A racing quadcopter needs a propeller that turns anticlockwise, seen from above, and lifts.

- Race rules allow 130 mm diameter.
- Thrust of 17 N at 31,000 rpm, from at most 0.19 N m.
- The air it moves must still allow 150 km/h in flight.
- It sits on a flat face 11 mm across, on a 4.98 mm shaft. The M5 thread runs from 5.5 to 13.5 mm above that face.
- A lock nut, 6.2 mm high with an 11.8 mm flange, clamps it with 800 N. Friction alone drives it.
- It hits gates and ground, and should bend before it breaks.
- The maker's presses can't fill hard plastic thinner than about 1.1 mm.
- 2,400 a year.

Polycarbonate bends a long way before it breaks, and moulding gives the twisted blades in one shot. At the tip's 210 m/s, spin alone would pull even a blade of constant section with only ½ x 1,200 kg/m³ x (210 m/s)² = 26 MPa at its root. This one grows thicker inward, so it sees less. Thrust bends it as well, most at radius 21, where the section modulus is about 5 mm³ and the thrust acts about 25 mm further out: 17 N / 3 x 25 mm / 5 mm³ = 28 MPa. Together that is at most 54 MPa, under polycarbonate's yield of about 60 MPa.

Three blades reach 129.5 mm across. Their pitch of about 91 mm advances 170 km/h at 31,000 rpm. The chord is widest, 14.9 mm, at radius 21. The outer blade keeps 1.1 mm of thickness so that it fills, then runs out to 0.4 mm edges, on which the mould parts. A 1 mm fillet eases the root.

The hub is 7 mm high, so the nut finds thread at once and the shaft still passes right through it. At 13 mm diameter it supports the whole nut flange. Six small pockets from below thin the hub's plastic. The 5 mm bore is reamed after moulding, because an off-centre bore would shake the motor.

CAD program (build123d, mm):

```python
"""Propeller CCW."""

from math import radians, sqrt, tan, tanh
from build123d import *

PROP_SHAFT_D = 5
HUB_D, HUB_H, BLADES, ROOT_FILLET = 13, 7, 3, 1
HUB_POCKET_D, HUB_POCKET_H, HUB_POCKET_CIRCLE = 1.6, 5, 9
BLADE = [(3, 4.5, 4.1, -4.1, 2.1, 3.9, 0, 1.5), (7, 5.3, 4.9, -4.4, 1.7, 3.6, 0.1, 1.1), (13, 6.5, 6.5, -5.2, 1.1, 2.8, 0.4, 0.6), (21, 7.5, 7.3, -5.9, 0.7, 2, 0.6, 0.4),
         (32, 7.4, 6.6, -5, 1.3, 1.6, 0.5, 0.4), (43, 6.7, 5.5, -3.8, 1.9, 1.4, 0.4, 0.4), (53, 5.6, 4.5, -3, 2.1, 1.2, 0.3, 0.4),
         (60, 4.2, 3.9, -2.9, 2.1, 1.1, 0.2, 0.4), (64.7, 1.2, 3.1, -2.9, 2.2, 1.1, 0.1, 0.4)]
CHORD_STATIONS = [0, 0.02, 0.08, 0.2, 0.4, 0.6, 0.75, 0.86, 0.94, 1]
BLADE_WALL, NOSE_L, TAIL_L = 1.1, 0.3, 0.7  # polycarbonate fills no thinner wall, so the outer blade keeps it between nose and tail
DRAFT = 0.6
UP = (Align.CENTER, Align.CENTER, Align.MIN)


def camber_line(row, share):
    r, lead_y, lead_z, trail_y, trail_z, _, camber, _ = row
    return Vector(r, lead_y + share * (trail_y - lead_y), lead_z + share * (trail_z - lead_z) + 4 * camber * share * (1 - share))


def blade_depth(row, share):
    """The least wall, which runs out to a round nose and a tapered tail, and on it a hump that is highest at a third of the chord."""
    _, lead_y, _, trail_y, _, thick, _, land = row
    chord, wall = lead_y - trail_y, max(land, BLADE_WALL)
    run_out = tanh(sqrt(share * chord / NOSE_L)) * tanh((1 - share) * chord / TAIL_L)
    return land + (wall - land) * run_out + (thick - wall) * 2.6 * sqrt(share) * (1 - share)


def blade_section(row):
    """An aerofoil across the blade at one radius. Nose and tail end in a narrow land, on which the mould parts."""
    skins = [Edge.make_spline([camber_line(row, share) + Vector(0, 0, way * blade_depth(row, share) / 2) for share in CHORD_STATIONS],
                              parameters=[sqrt(share) for share in CHORD_STATIONS]) for way in (-1, 1)]
    return Face(Wire([skins[0], Edge.make_line(skins[0] @ 1, skins[1] @ 1), skins[1], Edge.make_line(skins[1] @ 0, skins[0] @ 0)]))


bored = True

lean = tan(radians(DRAFT))
with BuildPart(mode=Mode.PRIVATE) as blade:
    Cone(HUB_D / 2, HUB_D / 2 - HUB_H * lean, HUB_H, rotation=(0, 0, 180), align=UP)
    loft([blade_section(row) for row in BLADE])
    fillet(blade.faces().filter_by(GeomType.CONE)[0].inner_wires()[0].edges(), ROOT_FILLET)
    for way in (-1, 1):
        split(bisect_by=Plane((0, 0, 0), z_dir=Vector(0, way, 0).rotate(Axis.Z, way * 180 / BLADES)), keep=Keep.BOTTOM)
with BuildPart() as propeller:
    with PolarLocations(0, BLADES):
        add(blade.part)
    if bored:
        Hole(PROP_SHAFT_D / 2)
    with PolarLocations(HUB_POCKET_CIRCLE / 2, 2 * BLADES, 30):
        Cone(HUB_POCKET_D / 2, HUB_POCKET_D / 2 - HUB_POCKET_H * lean, HUB_POCKET_H, align=UP, mode=Mode.SUBTRACT)

result = propeller.part
```
